Both rounded ends of a driverless carrier need a holder for a rubber safety edge, 2,000 holders a year. Radii are from the vehicle's centre, heights from the floor.

The edge is a bought strip, 12 mm high and 16 mm deep, glued in at 42 mm height. It must stand 8 mm proud of the 545 mm body and have 1 mm above and below to bulge into. Its lead leaves from the middle of its back. It covers 45 degrees either side of straight ahead; side panels begin just past 46 degrees.

The base plate ends at 533 mm, with its top at 31 mm and M4 threads at 527 mm, 10 and 30 degrees either side. Above, a plastic band occupies radii 542 to 545 mm from 56 mm up, and wants M4 threads 17 degrees either side at 67 mm height. A touch at creep speed brings 6 J. The rail is in full view.

The same section runs all the way round the curve, and it needs a slot, a foot and a flange. That is an extrusion: 6063, rolled to the arc while soft, then aged, drilled and anodised. At about 0.87 m each, 2,000 rails use enough length to pay for a die.

The slot is 14 mm high and 8 mm deep, so the 16 mm edge stands 8 mm out with 1 mm free above and below. Its back wall is 3 mm thick, and a 7 mm hole in the middle lets the lead through.

A 3 mm foot reaches inward over the base plate and takes four M4 screws. The rail's back lies at 534 mm, 1 mm off the plate's edge, so the foot alone sets its place.

Above the slot a flange rises behind the band to 76 mm. It is 6 mm thick, which gives the band's M4 screws 6 mm of thread without nuts. The arc is 46 degrees each way.

The model, in build123d:

```python
"""Bumper rail."""

import math
from build123d import *

def sin(a):
    return math.sin(math.radians(a))


def cos(a):
    return math.cos(math.radians(a))


def polar(r, a, centre=(0, 0)):
    return centre[0] + r * cos(a), centre[1] + r * sin(a)


def ahead(r, a):
    """A place in plan, a degrees to the left of straight ahead."""
    return polar(r, a - 90)


SIDES = (1, -1)  # left, right
CLEAR = {3: 3.4, 4: 4.5, 5: 5.5, 6: 6.6, 8: 9, 10: 11}  # ISO 273 medium
BODY_R = 545
SKIN = 3
SKIRT_Z = 28
BAND_Z = 56
BAND_SCREW_ANGLE, BAND_SCREW_Z = 17, 67
BUMPER_ARC, BUMPER_SLOT_Z, BUMPER_SLOT_H, BUMPER_SLOT_DEPTH = 46, 42, 14, 8
BUMPER_BACK_R, BUMPER_FOOT_R, BUMPER_TOP_Z = 534, 521, 76
BUMPER_SCREWS = [ahead(527, a) for a in (-30, -10, 10, 30)]
FRAME_T, BASE_Z = 6, 25
FLOOR_Z = BASE_Z + FRAME_T


def radial(r, a, z):
    """A place on the front half whose z points away from the centre line."""
    return Rot(0, 0, a) * Pos(0, -r, z) * Rot(90, 0, 0)


def outline(*corners, mode=Mode.ADD):
    """Draws a polygon in the open sketch; a corner (x, y, r) is rounded."""
    with BuildSketch(mode=Mode.PRIVATE) as shape:
        points = [c[:2] for c in corners]
        area = sum(a[0] * b[1] - a[1] * b[0] for a, b in zip(points, points[1:] + points[:1]))
        Polygon(*(points if area > 0 else points[::-1]), align=None)
        for x, y, r in (c for c in corners if len(c) == 3 and c[2]):
            fillet(shape.vertices().sort_by_distance((x, y, 0))[0], r)
    add(shape.sketch, mode=mode)


def rounds(points, d, z0, z1, mode=Mode.ADD):
    with Locations(*[(x, y, (z0 + z1) / 2) for x, y in points]):
        Cylinder(d / 2, abs(z1 - z0), mode=mode)


def holes(points, d, z0, z1):
    rounds(points, d, z0, z1, Mode.SUBTRACT)


def holes_at(places, d, depth):
    """Holes that go down from each place."""
    with Locations(*[place * Pos(0, 0, -depth / 2) for place in places]):
        Cylinder(d / 2, depth, mode=Mode.SUBTRACT)


BUMPER_SECTION = [  # radius, height
    (BUMPER_BACK_R, SKIRT_Z), (BODY_R, SKIRT_Z),
    (BODY_R, BUMPER_SLOT_Z - BUMPER_SLOT_H / 2), (BODY_R - BUMPER_SLOT_DEPTH, BUMPER_SLOT_Z - BUMPER_SLOT_H / 2),
    (BODY_R - BUMPER_SLOT_DEPTH, BUMPER_SLOT_Z + BUMPER_SLOT_H / 2), (BODY_R, BUMPER_SLOT_Z + BUMPER_SLOT_H / 2),
    (BODY_R, BAND_Z), (BODY_R - SKIN, BAND_Z), (BODY_R - SKIN, BUMPER_TOP_Z), (BODY_R - 3 * SKIN, BUMPER_TOP_Z),
    (BODY_R - 3 * SKIN, BAND_Z), (BUMPER_BACK_R, BAND_Z - 2),
    (BUMPER_BACK_R, FLOOR_Z + SKIN), (BUMPER_FOOT_R, FLOOR_Z + SKIN), (BUMPER_FOOT_R, FLOOR_Z), (BUMPER_BACK_R, FLOOR_Z)]
EDGE_LEAD_D = 7

with BuildPart() as rail:
    with BuildSketch(Plane.XZ.rotated((0, 0, -90 - BUMPER_ARC))):
        outline(*BUMPER_SECTION)
    revolve(axis=Axis.Z, revolution_arc=2 * BUMPER_ARC)
    holes(BUMPER_SCREWS, CLEAR[4], FLOOR_Z, FLOOR_Z + SKIN)
    holes_at([radial(BODY_R, s * BAND_SCREW_ANGLE, BAND_SCREW_Z) for s in SIDES], 4, 4 * SKIN)
    holes_at([radial(BODY_R, 0, BUMPER_SLOT_Z)], EDGE_LEAD_D, 5 * SKIN)

result = rail.part
```
